A desktop robot arm turns on a vertical spindle, 25 mm in diameter. One switch must tell on which side of home it stands; please design the piece on the spindle that works it.

Depths count down from the lower face of the spindle's ball bearing. The piece fills the 9.5 mm between bearing and belt pulley and passes on the lock nut's clamping force. The bearing's inner ring is 32 mm across; its outer ring stands still, as does a deck at 1 mm depth. The spindle's key is 4 mm wide, stands 1.5 mm proud and ends at 3 mm depth.

The switch's roller is 4.8 mm in diameter and 3 mm wide, with its middle at 4.2 mm depth. Released, its centre is 25.7 mm from the axis. Push it out by more than 2 mm, but less than 3.

Seen from above, with the key at 0°, the roller must be free from +70° to -70° and pressed from -100° to -250°. 150 a year.

The piece is a cam and a clamped spacer in one, so its faces must be flat and its angle tied to the key. I mill it from 6061-T6 plate in two set-ups and broach a 4 mm keyway, 1.8 mm deep, which clears the key's top by 0.3 mm.

The disc is 7.5 mm thick, so the roller's whole width runs on it. Its radius is 23 mm where the switch is free, 0.3 mm short of the roller. It rises to 25.7 mm from -100° to -255°, which pushes the roller out by 2.4 mm and leaves 5° beyond the end of travel. Straight tangents join the two radii, so the roller climbs without a step.

A boss, 31 mm in diameter and 2 mm high, touches only the bearing's inner ring. It keeps the disc 2 mm from the outer ring and 1 mm from the deck.

The part in build123d (millimetres):

```python
"""Base cam. z = 0 lies on the pulley and z points up, so the bearing's face is at z = 9.5; the key is on +x."""

import math
from build123d import *

YAW_RANGE = (-69.9, 249.9)  # the key's angle from the roller, at the ends of travel; the roller's angle from the key is its negative
LEAD = 0.5  # lead-in chamfer
KEY_W = 4
KEY_WAY = 1.8
BELT_W = 10
PULLEY_SPARE = 3  # a pulley's width over its belt's
PULLEY_W = BELT_W + PULLEY_SPARE
MOUNT_BELT = 15
BASE_CAM_R = 23
CAM_LIFT = 2.7
HOME_YAW = 100
CAM_OVERRUN = 5
DECK_T = 3
DECK_Z = 65
HOUSING_PILOT_L = 2
SPINDLE_D = 25
SPINDLE_COLLAR = 31
MIN = (Align.CENTER, Align.CENTER, Align.MIN)


def sin(a):
    return math.sin(math.radians(a))


def cos(a):
    return math.cos(math.radians(a))


def toward(at, length, way):
    return at[0] + length * cos(way), at[1] + length * sin(way)


BASE_PULLEY_Z = DECK_Z - DECK_T - MOUNT_BELT - PULLEY_W / 2
BASE_CAM_Z = BASE_PULLEY_Z + PULLEY_W
BASE_CAM_L = DECK_Z - HOUSING_PILOT_L - BASE_CAM_Z


def disc(d, z0, z1, mode=Mode.ADD):
    with Locations((0, 0, min(z0, z1))):
        Cylinder(d / 2, abs(z1 - z0), align=MIN, mode=mode)


def lead_in(builder, *rims, size=LEAD):
    """Chamfers the circles about z that are given as (diameter, z)."""
    circles = builder.edges().filter_by(GeomType.CIRCLE)
    chamfer([e for e in circles for d, z in rims if abs(2 * e.radius - d) < 1e-3 and (e.arc_center - Vector(0, 0, z)).length < 1e-3], size)


def keyway(d, z0, z1):
    with Locations((0, 0, z0)):
        Box(d / 2 + KEY_WAY, KEY_W, z1 - z0, align=(Align.MIN, Align.CENTER, Align.MIN), mode=Mode.SUBTRACT)


def cam_sketch(r, start, end, lift=CAM_LIFT):
    """Stands high from one bearing counter-clockwise to the other; tangents lead down to its round part."""
    ramp, middle = math.degrees(math.acos(r / (r + lift))), (start + end) / 2
    high, low = ([toward((0, 0), radius, way) for way in ways] for radius, ways in ((r + lift, (start, middle, end)), (r, (end + ramp, middle + 180, start - ramp))))
    with BuildSketch() as cam:
        with BuildLine():
            ThreePointArc(*high)
            Line(high[2], low[0])
            ThreePointArc(*low)
            Line(low[2], high[0])
        make_face()
    return cam.sketch


with BuildPart() as cam:
    extrude(cam_sketch(BASE_CAM_R, -YAW_RANGE[1] - CAM_OVERRUN, -HOME_YAW), BASE_CAM_L - 2)
    disc(SPINDLE_COLLAR, 0, BASE_CAM_L)  # bears on the inner ring only
    disc(SPINDLE_D, 0, BASE_CAM_L, Mode.SUBTRACT)
    lead_in(cam, (SPINDLE_D, BASE_CAM_L))
    keyway(SPINDLE_D, 0, BASE_CAM_L)

result = cam.part
```
